This cover closes the front half of a round delivery robot's base, takes knocks from shoes and chairs, and comes off forwards. Sizes count from the turning axis at floor level. It runs from 40 mm up to a band that starts at 261 mm with 248 mm radius; a rear shell joins it beside the axis. Plate rims reach 246 mm radius at 72 mm height and 245 at 202; a notch 192 mm wide cuts the upper one back to 212 mm ahead. The deck, top at 204 mm, has 5.5 mm holes 182 mm ahead, ±124 across, and 56 ahead, ±224. A bracket wall 68 mm ahead has M4 threads 248 mm up, ±48 across, and a tongue at 219 mm that reaches forwards to the scanner's back. A scanner 68 mm wide, straight-backed, stands 176 mm ahead and needs 216° of view at 243 mm. Three camera lenses, 28 mm apart, look out 235 mm ahead and 202 up, 40° forward of vertical; a floor sensor looks out 164 mm up. Drinks get spilt. 1,000 a year.

Knocks, a curved outside and many openings at 1,000 a year call for injection-moulded ABS, here 3 mm thick. The wall leans in from 250 to 248 mm radius, which is its draft and meets the band. The plate rims lie 0.5 mm behind it, so a hard knock ends on steel, except at the upper rim's notch, where the ABS takes it alone.

The scanner's slot has its floor at 219 mm. Its rear walls fall back 18° on each side, which lets the scanner see 33° past square on each side, 246° in all. The scanner's opening leaves 2 mm all round and is open to the rear, so the skirt draws off forwards past it. A kerb 1.5 mm high keeps spills out, and the bracket's wall and tongue close the opening behind the scanner.

A scoop, square to the camera's view, has three 10 mm holes, and a clear acrylic window, 76 × 18 × 1 mm, is glued behind them to keep drinks off the camera; the floor sensor looks through an open hole of 8 mm. Four bosses under the slot's floor take tapping screws from below the deck, and two holes deep in the slot's wall take screws from the front. These holes and the 8 mm one need slides in the mould. A tongue at each side lies under the rear shell.

CAD program (FreeCAD, mm):

```python
"""Front skirt."""

import math
import FreeCAD as App
import Part
from FreeCAD import Vector

WALL = 3
SEAM = 0.6
DRAFT = 0.6
ROOT_R = WALL / 2
BOSS = {2.9: (6, 2.3), 4.2: (8.4, 3.3)}  # tapping screw: boss and pilot hole
CLEAR = {2.9: 3.4, 3: 3.4, 4: 4.5, 4.2: 4.5, 5: 5.5, 6: 6.6, 10: 10.5}  # clearance holes, ISO 273
BASE_R = 250
WAIST_R = 248  # draft of skirt and band
SKIRT_Z, SLOT_Z, BAND_Z = 40, 219, 261
SIDE_SEAM_Y = 4
LAP = 3  # the skirt's tongue under the rear shell
SLOT_APEX_Y, SLOT_ANGLE, SLOT_EDGE_R = -92, 18, 3
SLOT_FLAT, SLOT_DRAFT = 62, 1  # the slot's wall is flat behind the lidar
LIDAR_GAP, KERB_W, KERB_H = 2, 2, 1.5  # a kerb keeps spills out of the lidar's opening
SCOOP_Z, SCOOP_ANGLE, SCOOP_FLAT, SCOOP_R, SCOOP_BLEND = 190, 40, 35, 53, 2.5
EYE_D, EYE_PITCH, EYE_UP = 10, 28, 19
PINHOLE_D, PINHOLE_Z = 8, 164
SKIRT_FEET = [(s * x, y) for x, y in ((124, -182), (224, -56)) for s in (-1, 1)]  # they are screwed to the deck from below
SKIRT_SCREW_X, SKIRT_SCREW_Z = 48, 248  # deep in the slot
DECK_Z = 200
PLATE_T = 4
LIDAR_Y = -176
LIDAR_D = 68
FAR = 400


def slope(degrees):
    return math.tan(math.radians(degrees))


def boss(at, d, length, draft=DRAFT, way=Vector(0, 0, 1)):
    """A drafted round that is d across where it stands and grows the given way."""
    return Part.makeCone(d / 2, d / 2 + length * slope(draft), length, at, way)


def crossing(shape, a, b):
    """The edges of a shape along which the faces of a and b cross."""
    a_faces, b_faces = Part.Compound(a.Faces), Part.Compound(b.Faces)
    old_edges = Part.Compound(a.Edges + b.Edges)
    found = []
    for e in shape.Edges:
        middle = Part.Vertex(e.valueAt((e.FirstParameter + e.LastParameter) / 2))
        if (middle.distToShape(a_faces)[0] < 0.01 and middle.distToShape(b_faces)[0] < 0.01
                and middle.distToShape(old_edges)[0] > 0.01):
            found.append(e)
    return found


SLOT_BACK_Y = SLOT_APEX_Y + SLOT_FLAT * slope(SLOT_ANGLE)
EYES = [Vector(k * EYE_PITCH,
               -BASE_R + EYE_UP * math.cos(math.radians(SCOOP_ANGLE)),
               SCOOP_Z + EYE_UP * math.sin(math.radians(SCOOP_ANGLE))) for k in (-1, 0, 1)]


def base_r(z):
    """The base's radius at a height."""
    return WAIST_R + (BASE_R - WAIST_R) * (z - BAND_Z) / (SKIRT_Z - BAND_Z)


def turned(r1, z1, r2, z2):
    """A body of revolution about z between two radii and heights; its seam lies at the rear."""
    cone = Part.makeCone(r1, r2, z2 - z1, Vector(0, 0, z1))
    cone.rotate(Vector(0, 0, 0), Vector(0, 0, 1), 90)
    return cone


def base_body(inset):
    """The base's outside up to the band, moved inward; it runs on past the lower end."""
    return turned(base_r(SKIRT_Z - LAP) - inset, SKIRT_Z - LAP, base_r(BAND_Z) - inset, BAND_Z)


def behind_seam(gap):
    """All that lies behind the upright seam of the base."""
    waist = SIDE_SEAM_Y - (BAND_Z - SKIRT_Z) * slope(DRAFT)
    points = [(waist + BAND_Z * slope(DRAFT) + gap, 0),
              (FAR, 0),
              (FAR, FAR),
              (waist + (FAR - BAND_Z) * slope(DRAFT) + gap, FAR),
              (waist + gap, BAND_Z)]
    outline = Part.makePolygon([Vector(-FAR, y, z) for y, z in points + points[:1]])
    return Part.Face(outline).extrude(Vector(2 * FAR, 0, 0))


def slot_outline(grow, out, z):
    """The slot in plan, with its walls moved outward."""
    flat = SLOT_FLAT - out * slope(SLOT_ANGLE / 2)
    back = SLOT_BACK_Y + grow + out
    side = FAR + out
    end = back + (side - flat) * slope(SLOT_ANGLE)
    points = [(flat, back), (-flat, back), (-side, end), (-side, -side), (side, -side), (side, end)]
    return Part.makePolygon([Vector(x, y, z) for x, y in points + points[:1]])


def lidar_slot(grow=0.0):
    """The wedge that the lidar looks through."""
    bottom, height = SLOT_Z - grow, FAR / 4
    slot = Part.makeLoft([slot_outline(grow, 0, bottom),
                          slot_outline(grow, height * slope(SLOT_DRAFT), bottom + height)], True, True)
    edges = [e for e in slot.Edges
             if e.CenterOfMass.z < bottom + 1 and e.CenterOfMass.y > SLOT_APEX_Y]
    return slot.makeFillet(ROOT_R + grow, edges)


def scoop(grow=0.0):
    width, depth, height = 2 * (SCOOP_FLAT + SCOOP_R + grow), 2 * BASE_R / 3, 2 * (SCOOP_R + 1 + grow)
    block = Part.makeBox(width, depth, height, Vector(-width / 2, -depth / 2, -grow))
    block = block.makeFillet(SCOOP_R + grow, [e for e in block.Edges if e.BoundBox.YLength > 1])
    block.rotate(Vector(0, 0, 0), Vector(1, 0, 0), SCOOP_ANGLE)
    block.translate(Vector(0, -BASE_R, SCOOP_Z))
    return block


def lidar_outline(grow, length, z):
    """Round in front and straight behind."""
    r = LIDAR_D / 2 + grow
    left, right = Vector(-r, LIDAR_Y, z), Vector(r, LIDAR_Y, z)
    rear_left, rear_right = Vector(-r, LIDAR_Y + length, z), Vector(r, LIDAR_Y + length, z)
    return Part.Wire([
        Part.Arc(left, Vector(0, LIDAR_Y - r, z), right).toShape(),
        Part.LineSegment(right, rear_right).toShape(),
        Part.LineSegment(rear_right, rear_left).toShape(),
        Part.LineSegment(rear_left, left).toShape(),
    ])


def lidar_slab(grow, length, z, height, draft):
    """The lidar's outline, drawn up from z; it narrows by draft as it goes."""
    inset = height * slope(draft)
    return Part.makeLoft([lidar_outline(grow, length, z),
                          lidar_outline(grow - inset, length - inset, z + height)], True, True)


def skirt_outside():
    body = turned(BASE_R, SKIRT_Z, WAIST_R, BAND_Z - SEAM).cut(lidar_slot())
    body = body.makeFillet(SLOT_EDGE_R, [e for e in body.Edges
                                         if isinstance(e.Curve, Part.Circle) and abs(e.CenterOfMass.z - SLOT_Z) < 1])
    tool = scoop()
    scooped = body.cut(tool)
    body = scooped.makeFillet(SCOOP_BLEND, crossing(scooped, body, tool))
    body = body.cut(behind_seam(LAP))
    body = body.cut(behind_seam(0).cut(base_body(WALL / 2 + 0.2)))  # leaves a tongue at each side, which the rear shell traps
    body = body.fuse(lidar_slab(LIDAR_GAP + KERB_W, SLOT_BACK_Y + 1 - LIDAR_Y, SLOT_Z - 1, KERB_H + 1, 3))
    body = body.cut(lidar_slab(LIDAR_GAP, SLOT_BACK_Y + 2 * WALL - LIDAR_Y, SLOT_Z - WALL - 1, BAND_Z - SLOT_Z + 2 * WALL, -1))  # open to the rear, so that it draws off past the lidar
    for eye in EYES:
        body = body.cut(boss(eye - Vector(0, 0, 12), EYE_D, 20, 1))
    return body


def skirt_room():
    body = turned(base_r(SKIRT_Z - 5) - WALL, SKIRT_Z - 5, base_r(BAND_Z + 5) - WALL, BAND_Z + 5)
    for tool in (lidar_slot(WALL), scoop(WALL)):
        opened = body.cut(tool)
        edges = [e for e in crossing(opened, body, tool) if e.CenterOfMass.z < BAND_Z]
        body = opened.makeFillet(ROOT_R, edges)
    for x, y in SKIRT_FEET:
        # leaves a boss with its pilot hole, from its tip along z to the wall
        tip = Vector(x, y, DECK_Z + PLATE_T)
        body = body.cut(boss(tip, BOSS[4.2][0], SLOT_Z - DECK_Z - PLATE_T - 1))
        body = body.fuse(boss(tip, BOSS[4.2][1], SLOT_Z - DECK_Z - PLATE_T - WALL + 0.5, -0.5))
    return body


def skirt_pins():
    """What forms the floor sensor's eye and the two screw holes in the slot's wall."""
    pins = [(Vector(0, -BASE_R + 2 * WALL, PINHOLE_Z), PINHOLE_D)]
    for x in (-SKIRT_SCREW_X, SKIRT_SCREW_X):
        pins.append((Vector(x, SLOT_BACK_Y + 2 * WALL, SKIRT_SCREW_Z), CLEAR[4]))
    return [boss(at, d, BASE_R, 1, Vector(0, -1, 0)) for at, d in pins]


result = skirt_outside().cut(skirt_room())
for pin in skirt_pins():
    result = result.cut(pin)

Part.show(result)
```
